A coolant pump is driven by its own 370 W, two-pole induction motor. The stator core holds the winding and leads its magnetic field round the rotor.

- Winding: three phases, each with four coils in series. A coil has 89 turns of 0.56 mm enamelled copper wire and is inserted from the bore.
- Supply: 230 V, 60 Hz across each phase.
- Coil heads: at most 90 mm across.
- Rotor: 51.4 mm across and 68 mm long, level with the core at both ends, with an air gap of 0.3 mm.
- Housing: aluminium, bore 100 mm. It grips the core and draws off its heat; a set screw in it takes the 1.03 Nm if the grip goes when hot.
- Duty: continuous, through two shifts a day.
- Quantity: 10,000 a year.

The field alternates at 60 Hz, so a solid core would heat up with eddy currents. This one is a stack of stamped 0.5 mm sheets of M400-50A, interlocked in the press, 68 mm long like the rotor.

Twelve coils have 24 sides, and each gets its own slot. A slot has about 52 mm² and its 89 wires fill 89 x 0.246 = 22 mm², so they can be inserted without force. They enter through a 2 mm mouth. The teeth are 3.6 mm wide along the slot, so the slots widen outward.

Behind the slots 12 mm of steel remains. The flux is 230 / (4.44 x 60 x 356) = 2.4 mWb, and half of it passes each way round: 0.0012 / (0.012 x 0.068) = 1.5 T, still short of saturation.

The bore is 52 mm, for the 0.3 mm gap. The outside is ground to 100.08 mm, so the housing, shrunk on, grips it by 0.08 mm when cool.

The model, in CadQuery:

```python
"""Stator core."""

from math import radians, tan
import cadquery as cq

STATOR_D, STATOR_BORE, CORE_L, STATOR_SLOTS, TOOTH_W, SLOT_FROM, SLOT_TO, SLOT_MOUTH = 100, 52, 68, 24, 3.6, 27.2, 38, 2
PRESS = 0.04


def core_slot(count, tooth, inner, outer, corner):
    """Tapered slot between parallel teeth."""
    half = lambda r: r * tan(radians(180 / count)) - tooth / 2
    return (
        cq.Workplane("XY")
        .polyline([(inner, -half(inner)), (outer, -half(outer)), (outer, half(outer)), (inner, half(inner))])
        .close()
        .extrude(CORE_L)
        .edges("|Z and >X")
        .fillet(corner)
    )


d = STATOR_D + 2 * PRESS

core = cq.Workplane("XY").circle(d / 2).circle(STATOR_BORE / 2).extrude(CORE_L)

mouth = cq.Workplane("XY").center(SLOT_FROM - 0.5, 0).rect(3, SLOT_MOUTH).extrude(CORE_L)
slot = core_slot(STATOR_SLOTS, TOOTH_W, SLOT_FROM, SLOT_TO, 2).union(mouth)

for k in range(STATOR_SLOTS):
    core = core.cut(slot.rotate((0, 0, 0), (0, 0, 1), 360 / STATOR_SLOTS * k))

result = core
```
